- Job: joins the two front plates of a shoulder yoke across the wearer's chest and anchors two harness straps.
- Datum: body midline, shoulder-pad level, front faces of the plates; x sideways, y up.
- Plates: flat and coplanar. M3 threads at (±86.4, −42.1), (±98.3, −43.5) and (±110.2, −45.0).
- Clips press the band onto the plates. Each clip's heel stands above a line through (±63.3, −33.2) and (±133.7, −41.8); stay below it there.
- Straps: 25 mm webbing, 1 mm thick, leaving at (±110, −72), downward and 28° outward. Each pulls up to 120 N.
- Chest: curved at about 250 mm radius behind an 8 mm pad, which is glued to the band.
- Worn over a jacket; sweat and plaster dust.
- 5 a year.

The ends must lie flat on the plates while the middle follows a chest, so I make one strip of 2 mm 5052 sheet, laser cut and then rolled. This alloy bends well, and anodising protects it from sweat. The ends stay flat for 58 mm, which takes in all the screws. Between them the band bows forward 8.3 mm, with a 260 mm radius on the chest side to suit the pad.

It is 268 mm wide and narrows to 40.5 mm high in the middle. The upper edge runs 0.3 mm below the clips' heels. Holes of 3.4 mm pass the M3 screws.

Each strap gets a 27 × 4 mm slot, turned 28° so that the webbing pulls square to it. Below the slot 7 mm of metal remains. As a beam over 27 mm it sees 120 × 27 / 8 = 405 N·mm on 15.6 mm³ with its edges rounded, or 26 MPa. A square laser-cut edge would chafe the loaded webbing, so the slots, and the band's edge for 27 mm below each, are rounded to 0.5 mm on both faces before anodising.

The model, in FreeCAD:

```python
"""Chest band."""

from math import cos, radians, sin

import FreeCAD as App
import Part
from FreeCAD import Vector

CLEAR = {2: 2.2, 2.5: 2.7, 3: 3.4, 4: 4.5, 5: 5.5}
ROD_X = 154
PLATE_TILT = 7
CLIP_AT = (-50, -44)
CLIP_HOLES = [(x, -6) for x in (-12, 0, 12)]
BAND_T, BAND_HALF, BAND_R, BAND_BACK_R, BAND_TURN, BAND_FLAT = 2, 134, 260, 90, 12, 3
STRAP_AT = (110, -72)
STRAP_ANGLE = 28
STRAP_SLOT = (27, 4)
STRAP_EDGE_R = 0.5  # on the edges that the webbing runs over
SIDES = (1, -1)
Z = Vector(0, 0, 1)


def polar(r, angle):
    return r * cos(radians(angle)), r * sin(radians(angle))


def side(s, u=0, v=0):
    """A point of the left (1) or right (-1) front plate, in the band's frame: u outward and v up from (s * ROD_X, 0), both tilted by PLATE_TILT."""
    return Vector(s * ROD_X, 0, 0) + App.Rotation(Z, -s * PLATE_TILT).multVec(Vector(s * u, v, 0))


PLATE_TAPS = [(CLIP_AT[0] + x, CLIP_AT[1] + y) for x, y in CLIP_HOLES]


def strip(start, runs, t):
    """The edge view of bent sheet in the XZ plane, along its middle line from start towards +x; a run is a length, or (degrees to the left, inner radius)."""
    def turn(v, angle):
        return App.Rotation(Vector(0, -1, 0), angle).multVec(v)

    here, way, flanks = start, Vector(1, 0, 0), ([], [])
    half = Z * (t / 2)
    first = Part.LineSegment(here - half, here + half).toShape()
    for run in runs:
        across = turn(way, 90)
        if isinstance(run, tuple):
            angle, r = run
            centre = here + across * ((r + t / 2) * (1 if angle > 0 else -1))
            for flank, s in zip(flanks, SIDES):
                arm = here + across * (s * t / 2) - centre
                flank.append(Part.Arc(*[centre + turn(arm, angle * part) for part in (0, 0.5, 1)]).toShape())
            here, way = centre + turn(here - centre, angle), turn(way, angle)
        else:
            for flank, s in zip(flanks, SIDES):
                p = here + across * (s * t / 2)
                flank.append(Part.LineSegment(p, p + way * run).toShape())
            here = here + way * run
    half = turn(way, 90) * (t / 2)
    last = Part.LineSegment(here + half, here - half).toShape()
    return Part.Face(Part.Wire([first, *flanks[0], last, *reversed(flanks[1])]))


BAND_END = BAND_HALF - (BAND_R + BAND_BACK_R + BAND_T) * sin(radians(BAND_TURN)) - BAND_FLAT * cos(radians(BAND_TURN))
BAND_RUNS = [BAND_END, (BAND_TURN, BAND_BACK_R), BAND_FLAT, (-2 * BAND_TURN, BAND_R), BAND_FLAT, (BAND_TURN, BAND_BACK_R), BAND_END]


def strap_corner(s, across, down):
    """A point beside a strap slot, in the band's outline."""
    p = Vector(*STRAP_AT, 0) + App.Rotation(Z, STRAP_ANGLE).multVec(Vector(across, -down, 0))
    return Vector(s * p.x, p.y, 0)


def fillet_upright(shape, r):
    """Round all the edges that run along z."""
    return shape.makeFillet(r, [e for e in shape.Edges if e.BoundBox.ZLength > 1])


def band_outline(z0, z1):
    """The band's outline with its slots and holes, as a prism from z0 to z1."""
    height = z1 - z0
    base = Vector(0, 0, z0)
    top = lambda u: side(1, u, CLIP_AT[1] - 0.3)
    right = [p + base for p in (top(-86), top(-15), strap_corner(1, 22.5, 9), strap_corner(1, -15, 9))]
    left = [Vector(-p.x, p.y, p.z) for p in right]
    upper, lower = [Part.Arc(left[k], Vector(0, right[k].y + sag, z0), right[k]).toShape() for k, sag in ((0, -7), (-1, 6))]
    face = Part.Face(Part.Wire([upper, *Part.makePolygon(right).Edges, lower, *Part.makePolygon(left[::-1]).Edges]))
    outline = fillet_upright(face.extrude(Z * height), 3)

    openings = []
    for s in SIDES:
        length, width = STRAP_SLOT
        slot = fillet_upright(Part.makeBox(length, width, height, Vector(-length / 2, -width / 2, z0)), 0.8)
        slot.rotate(Vector(0, 0, 0), Z, s * STRAP_ANGLE)
        slot.translate(strap_corner(s, 0, 0))
        openings.append(slot)
        for u, v in PLATE_TAPS:
            openings.append(Part.makeCylinder(CLEAR[3] / 2, height, side(s, u, v) + base))
    return outline.cut(openings)


def edge_waste(middle, along, length):
    """What rounding takes off the band's edge; middle is on the edge, in the middle of the sheet, and along is the edge's direction."""
    face, r = BAND_T / 2, STRAP_EDGE_R
    x, y = polar(r, 45)
    out = Vector(along.y, -along.x, 0)
    start = middle - along * (length / 2)
    waste = []
    for s in SIDES:
        at = lambda across, outward: start + Z * (s * across) + out * outward
        points = [at(face, -r), at(face + 1, -r), at(face + 1, 1), at(face - r, 1), at(face - r, 0)]
        arc = Part.Arc(points[-1], at(face - r + x, y - r), points[0]).toShape()
        profile = Part.Face(Part.Wire(Part.makePolygon(points).Edges + [arc]))
        waste.append(profile.extrude(along * length))
    return waste


sheet = strip(Vector(-BAND_HALF, 0, BAND_T / 2), BAND_RUNS, BAND_T)
sheet.translate(Vector(0, -20, 0))
band = sheet.extrude(Vector(0, -80, 0)).common(band_outline(-1, 20))

flats = [f for f in band.Faces if isinstance(f.Surface, Part.Plane) and abs(f.Surface.Axis.z) > 0.999]
slots = [sorted(f.Wires, key=lambda wire: wire.Length)[-2] for f in flats]  # the longest hole in each face of the flat ends
band = band.makeFillet(STRAP_EDGE_R, [edge for slot in slots for edge in slot.Edges])

for s in SIDES:  # the band's edge below each slot
    middle = strap_corner(s, 0, 9) + Vector(0, 0, BAND_T / 2)
    band = band.cut(edge_waste(middle, Vector(*polar(1, s * STRAP_ANGLE), 0), STRAP_SLOT[0]))

result = band
Part.show(result)
```
